This is the fixed part of a flat outrunner motor, open to rain from above. Measured up from its mounting face, it holds a wound stator (55.5 mm bore, 10 mm thick, with a 7 mm key) from 9.5 to 19.5 mm, and two sealed 12 x 24 x 6 mm bearings for a shaft that pulls upward on the lower one with 74 N; four M4 screws come from below on a 40 mm circle and also hold the peak torque of 2.3 N m. The stator's three leads go down through a grommet in the mounting surface, 12 x 23.5 mm over its flange, 36 mm from the axis and 150 degrees anticlockwise from the key, seen from above. The rotor's ring, 92 mm across outside, turns from 6 mm upward, and its bell closes the space at 27 mm. Motors for 400 aircraft with six rotors each make 2,400 a year.

Bearings and stator must share one axis to keep the air gap even, so I turn their seats in 7075-T6 and mill the rest.

A central tower, 27 mm across and 26 mm high, has a bearing seat at each end, 20 mm apart between centres. The lower seat opens downward, so the shaft's pull presses that bearing against a solid shoulder.

Round the tower stands a thin carrier for the stator, with a step at 9.5 mm and a gap for the key. Between them four spokes, 6.5 mm thick, take the M4 threads; at peak torque each screw sees only 2.3 / (4 x 0.02) = 29 N sideways. Outside, the floor thins to 1.6 mm and ends in a rim 5 mm high, 1 mm below the turning ring.

Water that falls into the inner windows would stand on the mounting surface. Four grooves, 7 x 1 mm, lead it out, turned 15 degrees to pass between the outer spokes. They also drain four of the six windows in the outer floor, but not the two at 150 and 330 degrees from the key: there water would stand up to 1.6 mm deep, in one of them round the leads' grommet. So three short grooves, also 7 x 1 mm, lead from these two windows out through the rim. One is enough at 330 degrees. The grommet's flange comes within 0.9 mm of its window's outer edge and would all but shut off a single groove in the middle, so that window has two, at 135 and 165 degrees, which open past the flange's ends.

The model, in CadQuery:

```python
"""Motor base."""

import math
import cadquery as cq

BASE_D, BASE_RIM_H, BASE_RIM_T, BASE_T, BASE_PAD = 91, 5, 1.2, 1.6, 6.5
GUTTERS, GUTTER_ANGLE, GUTTER_W, GUTTER_H = 4, 15, 7, 1  # one drains each inner window of the base, between the rim's spokes
RIM_GUTTERS = [135, 165, 330]  # angles; they drain the two outer windows that the others miss, the first two astride the leads' grommet
MOTOR_PCD = 40  # four M4
BEARING_D = 24
BEARING_W = 6
BEARING_SHOULDER = 22
TOWER_D, TOWER_H, BEARING_SEAT = 27, 26, BEARING_D - 0.015  # N7 seats
TOWER_GROOVE = (25, BEARING_W + 2, TOWER_H - BEARING_W - 2)  # between the bearings' shoulders: diameter, from, to
STATOR_BORE = 55.5
STATOR_Z = 9.5
STACK = 10
CARRIER_BORE, CARRIER_STEP, KEYWAY_W = 53, 57, 7
SPOKES = 6
SPOKE_W = 6
WINDOW_CORNER = 3.5


def sin(angle):
    return math.sin(math.radians(angle))


def cos(angle):
    return math.cos(math.radians(angle))


def circle_of(radius, count, start=0):
    return [(radius * cos(start + 360 * k / count), radius * sin(start + 360 * k / count)) for k in range(count)]


def turned(profile):
    """A solid of revolution about z, through (diameter, z) points."""
    return cq.Workplane("XZ").polyline([(d / 2, z) for d, z in profile]).close().revolve(360, (0, 0, 0), (0, 1, 0))


def annulus(inner, outer, low, high):
    return turned([(inner, low), (outer, low), (outer, high), (inner, high)])


def about_z(body, angle):
    return body.rotate((0, 0, 0), (0, 0, 1), angle)


MOTOR_SCREWS = circle_of(MOTOR_PCD / 2, 4, 45)


def window(inner, outer, count, spoke):
    """The opening between two of count straight spokes, about +x."""
    inner_angle, outer_angle = (180 / count - math.degrees(math.asin(spoke / d)) for d in (inner, outer))
    x1, y1 = inner / 2 * cos(inner_angle), inner / 2 * sin(inner_angle)
    x2, y2 = outer / 2 * cos(outer_angle), outer / 2 * sin(outer_angle)
    return (
        cq.Workplane("XY")
        .moveTo(x1, -y1)
        .lineTo(x2, -y2)
        .threePointArc((outer / 2, 0), (x2, y2))
        .lineTo(x1, y1)
        .threePointArc((inner / 2, 0), (x1, -y1))
        .close()
        .extrude(BASE_PAD)
        .edges("|Z")
        .fillet(WINDOW_CORNER)
    )


CARRIER_D = STATOR_BORE - 0.06  # the stator is bonded on
BASE_OUTSIDE = [(TOWER_D - 0.6, TOWER_H), (TOWER_D, TOWER_H - 0.3), (TOWER_D, STATOR_Z + STACK), (CARRIER_D - 0.8, STATOR_Z + STACK), (CARRIER_D, STATOR_Z + STACK - 0.4),
                (CARRIER_D, STATOR_Z), (CARRIER_STEP, STATOR_Z), (CARRIER_STEP, BASE_RIM_H), (BASE_D, BASE_RIM_H), (BASE_D, 0)]
BASE_TOP_SEAT = [(BEARING_D + 0.6, TOWER_H), (BEARING_SEAT, TOWER_H - 0.5), (BEARING_SEAT, TOWER_H - BEARING_W), (BEARING_SHOULDER, TOWER_H - BEARING_W)]
BASE_LOW_SEAT = [(d, TOWER_H - z) for d, z in BASE_TOP_SEAT]
BASE_TROUGHS = [(TOWER_D, CARRIER_BORE, BASE_PAD, STATOR_Z + STACK), (CARRIER_STEP, BASE_D - 2 * BASE_RIM_T, BASE_T, BASE_RIM_H)]  # inner, outer, floor, top
BASE_WINDOWS = [(TOWER_D + 1, CARRIER_BORE - 0.5, 4, 10, 0), (CARRIER_STEP + 1, BASE_D - 2 * BASE_RIM_T - 1, SPOKES, SPOKE_W, 30)]  # inner, outer, count, spoke, first angle


def gutter():
    """A groove in the mounting face, from an inner window out through the rim."""
    return (
        cq.Workplane("XY")
        .center((TOWER_D + BASE_D) / 4 + 4, 0)
        .slot2D((BASE_D - TOWER_D) / 2 - 4 + GUTTER_W, GUTTER_W)
        .extrude(GUTTER_H)
    )


def rim_gutter():
    """A short groove in the mounting face, from an outer window out through the rim."""
    return cq.Workplane("XY").center(BASE_D / 2, 0).slot2D(2 * GUTTER_W, GUTTER_W).extrude(GUTTER_H)


def keyway():
    """A gap in the carrier for the stator's key, which brings the leads over their window"""
    return (
        cq.Workplane("XY", origin=(CARRIER_BORE / 2, 0, STATOR_Z))
        .slot2D(2 * KEYWAY_W + 1, KEYWAY_W)
        .extrude(STACK)
    )


groove, short_groove, gap = gutter(), rim_gutter(), keyway()
base = turned(BASE_OUTSIDE + BASE_LOW_SEAT + BASE_TOP_SEAT[::-1])
base = base.cut(annulus(BEARING_SHOULDER, *TOWER_GROOVE))
for trough in BASE_TROUGHS:
    base = base.cut(annulus(*trough))
for inner, outer, count, spoke, first in BASE_WINDOWS:
    opening = window(inner, outer, count, spoke)
    for k in range(count):
        base = base.cut(about_z(opening, first + 360 * k / count))
for k in range(GUTTERS):
    base = base.cut(about_z(groove, GUTTER_ANGLE + 360 * k / GUTTERS))
for angle in RIM_GUTTERS:
    base = base.cut(about_z(short_groove, angle))
base = base.cut(gap)
base = base.cut(cq.Workplane("XY").pushPoints(MOTOR_SCREWS).circle(2).extrude(TOWER_H))  # M4

result = base
```
